Needed: the upper, stationary handle of a ratchet cable cutter. It is clamped in the head between a back wall and a cover. Coordinates in mm are from the blades' pivot, x toward the grips, y upward.

- It keeps wall and cover 7.2 mm apart, out to about x = 87.
- Two 5 mm dowels at (69.5, 31) and (81.5, 22.5) locate it. An M4 screw passes at (78, 29.5).
- A 3 mm coil spring, 11 mm long when fitted, pushes a pawl toward -x from (63.8, 24.5).
- The lower handle's stop arrives at y = 14.6, between x = 95 and 102, when squeezed. When open, the lower handle must be stopped near (68.5, 13).
- On opening, a pawl's tail must ride up a slope from about (68, 13.5) to (63, 18.5).
- An insulating grip is moulded on from x = 105.5 to 233, centred on y = 31.5. It must not pull off.
- Load: 350 N downward at x = 176. 20,000 a year.

Everything lies in one plane, so the handle is a blank of 42CrMo4, drilled, milled on its working edge, hardened to 45 HRC and ground. That hardness suits the slope on which the pawl's tail slides.

It is 7.2 mm thick in the head, where it is the spacer, and 7 mm beyond x = 87. The dowels stand 14.7 mm apart and take the hand's moment at about 350 × 100 / 14.7 = 2.4 kN each.

One nose at (68.5, 13) does two jobs: its flank lifts the pawl's tail and its point stops the open handle. A lug further out meets the other handle's. The spring sits in a blind 3.3 mm hole.

Under the grip the steel tapers from 10.8 to 6.4 mm high. Bending is worst where the taper begins: 350 × 67.5 over a 7 × 10.8 mm section gives about 175 MPa. Plastic flowing through a 4 mm hole locks the grip on, and two 2.5 mm holes take the mould's locating pins.

CAD program (OpenSCAD, mm):

```openscad
// Fixed handle.

$fn = 96;

STRIP_T = 7;
GAP = 7.2;
FLOAT = (GAP - STRIP_T) / 2;
MID = GAP / 2;
TOP_AT = [78, 29.5];
SCREW_HOLE = 4.5;
DOWELS = [[69.5, 31], [81.5, 22.5]];
DOWEL_HOLE = 5.05;
// the grips' line of symmetry, their mouths and their partings
AXIS_Y = 14.3;
MOUTH_X = 105.5;
GRIP_Y = 17.2;
SHANK = [[-15.5, -10, 6], [-9.2, -10, 1.5], [-10.9, -16.85, 2.75], [-3.7, -16.85, 2.75], [-5.4, -10.3, 1.5], [-1, -7.4, 3]];  // from the mouth, with the stop lug
TANG = [[3, -6, 6], [47, -5.8, 60], [74, -2.5, 80], [121, -1.5, 2.5], [121, 4.9, 2.5], [72, 5.9, 80], [42, 3.2, 60], [20, 4.5, 40], [0, 4.8, 0]];
KEY_AT = [14, -0.8];  // the sleeve is moulded through this hole
KEY_D = 4;
SUPPORTS = [[58, 0.1], [104, 1.7]];
SUPPORT_D = 2.5;
TANG_HOLES = [[KEY_D, [KEY_AT]], [SUPPORT_D, SUPPORTS]];
FIXED_HEAD = [[63.9, 36.3, 1], [65.5, 21.3, 2.5], [62.3, 19.2, 0.8], [68.5, 13, 1.2], [71.3, 17.3, 5], [84, 17.5, 8]];  // its nose lifts the feed pawl and stops the open handle
STEP_X = 87;  // up to here the fixed handle fills the gap
SPRING_HOLE = 3.3;
HOLD_SEAT = [63.8, 24.5];
HOLD_SPRING_L = 11;
DRILL_POINT = 118;

function moved(corners, to) =
    [for (c = corners) [for (i = [0 : len(c) - 1]) c[i] + (i < 2 ? to[i] : 0)]];

FIXED_GRIP = [MOUTH_X, AXIS_Y + GRIP_Y];
FIXED_HANDLE = concat(FIXED_HEAD, moved(concat(SHANK, TANG), FIXED_GRIP));
FIXED_HOLES = concat(
    [for (h = TANG_HOLES) [h[0], moved(h[1], FIXED_GRIP)]],
    [[SCREW_HOLE, [TOP_AT]], [DOWEL_HOLE, DOWELS]]
);

function unit(v) = v / norm(v);

// The points of one corner p, rounded to r between its neighbours.
function rounded(before, p, after, r) =
    let (
        back = unit(before - p),
        ahead = unit(after - p),
        half = acos(back * ahead) / 2,
        inward = unit(back + ahead),
        centre = p + inward * r / sin(half),
        middle = atan2(-inward.y, -inward.x),
        sweep = sign(cross(ahead, back)) * (180 - 2 * half),
        steps = max(8, ceil(abs(sweep) * $fn / 360))
    )
    r == 0 ? [p] :
    [for (i = [0 : steps])
        let (a = middle + sweep * (i / steps - 0.5))
        centre + r * [cos(a), sin(a)]];

// A closed polyline, each corner [x, y, r] rounded to its own radius.
module outline(corners) {
    n = len(corners);
    points = [for (c = corners) [c.x, c.y]];
    polygon([for (i = [0 : n - 1])
        each rounded(points[(i + n - 1) % n], points[i], points[(i + 1) % n], corners[i].z)]);
}

// A piece of strip with through holes, each a diameter and its places.
module blank(corners, thickness, holes = []) {
    linear_extrude(thickness)
        difference() {
            outline(corners);
            for (h = holes, at = h[1])
                translate(at) circle(d = h[0]);
        }
}

// A blind hole along +x, with the drill's point.
module drilled(d, start, depth, z) {
    point = d / 2 / tan(DRILL_POINT / 2);
    translate([start.x, start.y, z])
        rotate([0, 90, 0])
            rotate_extrude()
                polygon([[0, 0], [d / 2, 0], [d / 2, depth], [0, depth + point]]);
}

module handle() {
    difference() {
        blank(FIXED_HANDLE, GAP, FIXED_HOLES);
        for (z = [0, GAP])
            translate([STEP_X, -50, z - FLOAT])
                cube([150, 100, 2 * FLOAT]);
        drilled(SPRING_HOLE, HOLD_SEAT, HOLD_SPRING_L, MID);
    }
}

handle();
```
